- Joins one end of a row of AA cells to a wire, in the battery bay of a handheld meter. One sits at the plus end, one at the minus end: 40,000 a year.
- Datum: the bay's floor; the cell's axis lies 7.15 mm above it.
- Slot in the plastic bay: 0.6 mm wide, 14.6 mm long, 12.5 mm high, open at the top. The contact goes in from there and must stay without screws or glue.
- An opening of 3.9 x 1.2 mm leads through the 1.6 mm floor. The wire is soldered beyond it, where 4.7 mm is free.
- Plus end: touches the cell's nub, 1 mm in front of the plate.
- Minus end: carries a soldered coil spring, 4.5 mm inside diameter, on the cell's axis; it pushes with about 6 N.
- Current up to about 0.11 A.

One shape serves both ends, which saves a stamping tool. I stamp it from 0.5 mm steel and nickel plate it, for a clean contact and easy soldering.

The plate is 14.1 mm wide and 12.5 mm high. Near its foot a barb on each side widens it to 15.1 mm, so each bites 0.25 mm into the slot's ends and holds the plate.

A round dimple stands 1 mm proud on the cell's axis. At the plus end it meets the nub. At the minus end its 4.4 mm base centres the 4.5 mm spring for soldering.

The solder tag, 3.5 mm wide, reaches 4.8 mm below the foot: 1.6 mm through the floor and 3.2 mm beyond, inside the 4.7 mm that is free. Its 1.5 mm hole takes the wire.

The model, in FreeCAD:

```python
"""End contact."""

import FreeCAD as App
import Part
from FreeCAD import Vector

RIB = 1.2
CELL_D = 14.3
CELL_PITCH = 15.8
CONTACT_T, CONTACT_H, BARB, BITE, DIMPLE_D, DIMPLE_H = 0.5, 12.5, 0.5, 0.25, 2.4, 1
TAG = (3.5, 4.8)
TAG_HOLE = 1.5
CONTACT_HOLE_Y = {1: TAG[0] / 2 - TAG[1], 2: CELL_D / 2}  # by the number of cells; with one, the hole takes the wire


def mirrored(half):
    return [*half, *[(-x, y) for x, y in reversed(half)]]


def contact_outline(cells):
    """Half of a contact's edge, from its foot, with the barb that bites into the slot."""
    x = (cells * CELL_PITCH - RIB) / 2 + BITE - BARB
    tag = [(TAG[0] / 2, -TAG[1]), (TAG[0] / 2, 0)] if cells == 1 else []
    return [*tag, (x, 0), (x, 1.5), (x + BARB, 3), (x + BARB, 3.5), (x, 3.5), (x, CONTACT_H)]


cells = 1

dimples = [
    Part.makeCone(
        DIMPLE_D / 2 + DIMPLE_H,
        DIMPLE_D / 2,
        DIMPLE_H,
        Vector((i - (cells - 1) / 2) * CELL_PITCH, CELL_D / 2, 0),
    )
    for i in range(cells)
]

points = [Vector(x, y, 0) for x, y in mirrored(contact_outline(cells))]
contact = Part.Face(Part.makePolygon([*points, points[0]])).extrude(Vector(0, 0, CONTACT_T))
contact = contact.cut(Part.makeCylinder(TAG_HOLE / 2, CONTACT_T, Vector(0, CONTACT_HOLE_Y[cells], 0)))
for dimple in dimples:
    contact = contact.fuse(dimple.translated(Vector(0, 0, CONTACT_T))).cut(dimple)

result = contact.removeSplitter()
Part.show(result)
```
